- Sets how far a foam gasket is squeezed under a sheet-metal cover, at each cover screw.
- The gasket is closed-cell foam, 5 mm thick as cut, and seals best at about 30 % squeeze.
- It has a 9 mm hole at every screw for this part.
- M5 screws pass through, with up to 4 kN of clamping force.
- The cover is 1.5 mm sheet and must not bow between screws.
- Outdoors, rain and washing.
- 100 a year.

Thirty per cent off 5 mm leaves 3.5 mm, so that is the length. Without a hard stop the fitter would tighten until the foam went flat at the screws and the thin cover bowed up between them.

The outside is 9 mm to fill the gasket's hole, and the bore is 5.5 mm for an M5 screw. That leaves a ring of 40 mm², which 4 kN loads to 100 MPa. Aluminium 6061-T6 carries that without yielding, and it doesn't rust in the wet.

It is turned and parted off from bar. Both ends are plain and square, so it can go in either way up.

The model, in build123d:

```python
"""Seal spacer."""

from build123d import *

CLEAR = {3: 3.4, 4: 4.5, 5: 5.5, 6: 6.6, 8: 9, 10: 11, 12: 13.5}
FOAM_GAP = 3.5
FOAM_SPACER = 9


def outline(points):
    """A sketch through corners (x, y), or (x, y, radius) where they are rounded."""
    with BuildSketch() as sketch:
        Polygon(*[tuple(p[:2]) for p in points], align=None)
        for x, y, radius in (p for p in points if len(p) > 2 and p[2]):
            fillet(sketch.vertices().sort_by_distance((x, y, 0))[0], radius)
    return sketch.sketch


def contour(steps):
    """A turned outline as (radius, z), from corners (diameter, z), or (diameter, z, chamfer)."""
    points, found = [Vector(p[0] / 2, p[1]) for p in steps], []
    for k, (here, step) in enumerate(zip(points, steps)):
        near = (points[k - 1], points[(k + 1) % len(points)])
        found += [here + (other - here).normalized() * step[2] for other in near] if len(step) > 2 else [here]
    return [(round(p.X, 4), round(p.Y, 4)) for p in found]


def lathed(steps):
    """The half section of a round piece, ready to revolve about z."""
    return Plane.XZ * outline(contour(steps))


SEAL_SPACER = [(CLEAR[5], 0), (FOAM_SPACER, 0), (FOAM_SPACER, FOAM_GAP), (CLEAR[5], FOAM_GAP)]

with BuildPart() as spacer:
    revolve(lathed(SEAL_SPACER), Axis.Z)

result = spacer.part
```
